Two steel crank pins, 1.5 mm in diameter, carry a card frame round a circle 20 times a second, and the frame needs a bearing on each pin that stands up to 8 N at the peak. The frame is 2.0 mm thick with a 2.6 mm hole; measured outward from its two faces, the crank's hub is 0.3 mm away on one side, and a retaining ring, 3.5 mm across, is 1.5 mm away on the other. It runs indoors with one drop of light oil from assembly, and 40 are needed a year.

Card alone would bear on 2.0 mm of pin, at 8 / (1.5 x 2.0) = 2.7 MPa, and wear oval. A brass bush 3.6 mm long brings that to 1.5 MPa and holds oil.

It is turned from bar, with bore and seat in one chucking so that they run true. The bore is 1.55 mm, for 0.05 mm of play. The 2.5 mm body leaves 0.05 mm all round in the hole for glue, and a 0.2 mm chamfer leads it in.

The body is 2.2 mm long. It stands 0.2 mm past the card, so the hub can only touch brass. On the other side a flange, 3.5 mm across and 1.4 mm thick, stops against the card and fills the space to the retaining ring. That leaves 0.1 mm of end play at each end.

The model, in OpenSCAD:

```openscad
// Crank pin bush.
//
// It stands on its flange's outer face, at z = 0. The frame lies from z = 1.4 to z = 3.4, and the crank's hub is above it.

$fn = 96;

card = 1.0;  // the frame is two of these, face to face
crank_gear_face = 1.5;
pin = 1.5;
running = 0.05;
running_bore = pin + running;
crank_pin_length = 8;  // ISO 2338
bush_d = 2.5;
flange_d = 3.5;
retainer = 0.8;
pin_end = 0.4;  // of a crank's dowel, past its retainer: it takes up the scatter of the dowel's length
lead_in = 0.2;
end_play = 0.1;
hub = 1.5;
hub_y = card + lead_in + end_play;  // the cranks' front faces, and the ends of their shafts
crank_y = hub_y + hub + crank_gear_face;
pin_bush_body = 2 * card + lead_in;
pin_bush_flange = crank_pin_length - crank_y - card - end_play - retainer - pin_end;
eps = 0.01;

module flanged_bush(body, flange) {
    height = flange + body;
    difference() {
        union() {
            cylinder(d = flange_d, h = flange);
            rotate_extrude()
                polygon([
                    [0, 0],
                    [bush_d / 2, 0],
                    [bush_d / 2, height - lead_in],
                    [bush_d / 2 - lead_in, height],
                    [0, height]
                ]);
        }
        translate([0, 0, -eps])
            cylinder(d = running_bore, h = height + 2 * eps);
    }
}

flanged_bush(pin_bush_body, pin_bush_flange);
```
